Cooling air for a 1600 A switchboard section, which gives off an estimated 900 W, enters through one cover low on the front and leaves through an identical one at the top, by natural draught. Each needs at least 400 cm² of opening, yet no opening may be wider than 12 mm, since live copper lies behind. The cover fills a row 152.4 mm high, with other covers above or below, between post faces 870 mm apart and flush with them; the posts step back 19 mm to a landing with M6 threads, 419.1 mm to either side of the row's middle and 57.15 mm above and below it, for panel screws in 8 mm sleeves. Two per section make 2000 a year, for a dry room.

Enough air and small openings pull against each other, so the slots are narrow and many. There are 128 of 50.8 x 6.35 mm: 128 x 3.23 cm² = 413 cm², at about half the permitted width.

They stand in eleven staggered rows, in three fields. Metal 6.35 mm wide remains between rows and 5.2 mm between the ends of neighbouring slots, so the face stays in one piece. The outermost slots end 21 mm short of the screw holes.

The cover is 863.6 x 150.4 mm in 1.5 mm DC01, which leaves 3.2 mm to each post and 2 mm seams to its neighbours. Flanges along top and bottom stiffen the long face. They are 19 mm deep, so their ends rest on the posts' landing while the face lies flush. The short ends need no flange. Four 9 mm holes pass the screws' sleeves.

One slot tool on a turret punches the whole pattern; then the sheet is bent and powder coated.

The part in build123d (millimetres):

```python
"""Vent cover."""

from build123d import *

PITCH = 38.1
SKIN_T = 1.5
COVER_HOLE = 9
POST_STEP = 19
COVER_SCREW_X = 11 * PITCH
TOP_VENT_ROW = (57, 4)
REAR_ROWS = (1, 20), (21, 20), (41, 20)
COVER_W, SEAM = 863.6, 2
SLOT_L, SLOT_W, SLOT_PITCH, SLOT_ROW_PITCH, SLOT_ROWS = 50.8, 6.35, 56, 12.7, 11
SLOT_FIELDS = (-284, 4), (0, 5), (284, 4)  # middle, slots in a long row


def turned(point, angle):
    return Vector(point).rotate(Axis.Z, angle)


def outline(*corners):
    """A polygon; a corner's third number is its radius."""
    corners = [tuple(corner) for corner in corners]
    with BuildSketch(mode=Mode.PRIVATE) as sketch:
        Polygon(*(corner[:2] for corner in corners), align=None)
        for corner in corners:
            if len(corner) > 2 and corner[2]:
                fillet(sketch.vertices().sort_by_distance((*corner[:2], 0))[0], corner[2])
    face = sketch.face()
    return face if face.normal_at().Z > 0 else -face


def folded(line, t, r=None):
    """The section of sheet t thick whose face follows the line, with the metal on its left and inside radius r."""
    r, line = r or t, [Vector(point) for point in line]
    ways = [(b - a).normalized() for a, b in zip(line, line[1:])]
    near, far = [], []
    for point, before, after in zip(line, [ways[0], *ways], [*ways, ways[-1]]):
        other = point + turned(before + after, 90) * (t / (1 + before.dot(after)))
        turn = before.cross(after).Z
        radii = (0, 0) if abs(turn) < 1e-6 else (r + t, r) if turn > 0 else (r, r + t)
        near.append((point.X, point.Y, radii[0]))
        far.append((other.X, other.Y, radii[1]))
    return outline(*near, *reversed(far))


def channel(width, leg, t):
    """A channel's section, its back on the x axis and its legs hanging."""
    return folded([(width / 2, -leg), (width / 2, 0), (-width / 2, 0), (-width / 2, -leg)], t)


def fold_pan(width, height, depth, t, ends=True):
    """A pan with its face on z = 0, flanged backward along top and bottom and, with ends, at both sides."""
    extrude(Plane.YZ * channel(height, depth, t), width / 2 - 2 * t * ends, both=True)
    if ends:
        extrude(Plane.XZ * channel(width, depth, t), height / 2 - 2 * t, both=True)


def holes(points, d, depth, plane=Plane.XY):
    """Holes square to a plane, to that depth on both sides of it."""
    with Locations(plane), Locations(*points):
        Cylinder(d / 2, 2 * depth, mode=Mode.SUBTRACT)


def grid(xs, ys):
    return [(x, y) for x in xs for y in ys]


def both(size, about=0):
    return about - size, about + size


def row_screws(row):
    """A cover's screws, about its middle."""
    end = (row[1] - 1) / 2 * PITCH
    return grid(both(COVER_SCREW_X), sorted({*both(end), *(both(3.5 * PITCH) if row in REAR_ROWS else ())}))


def make_cover(row):
    """A plain cover across the whole width."""
    with BuildPart() as part:
        fold_pan(COVER_W, row[1] * PITCH - SEAM, POST_STEP, SKIN_T, ends=row in REAR_ROWS)
        holes(row_screws(row), COVER_HOLE, SKIN_T)
    return part.part


with BuildPart() as part:
    add(make_cover(TOP_VENT_ROW))
    with BuildSketch():
        for x, count in SLOT_FIELDS:
            for short in (0, 1):
                with Locations((x, 0)), GridLocations(SLOT_PITCH, 2 * SLOT_ROW_PITCH, count - short, (SLOT_ROWS + 1) // 2 - short):
                    Rectangle(SLOT_L, SLOT_W)
    extrude(amount=-SKIN_T, mode=Mode.SUBTRACT)

result = part.part
```
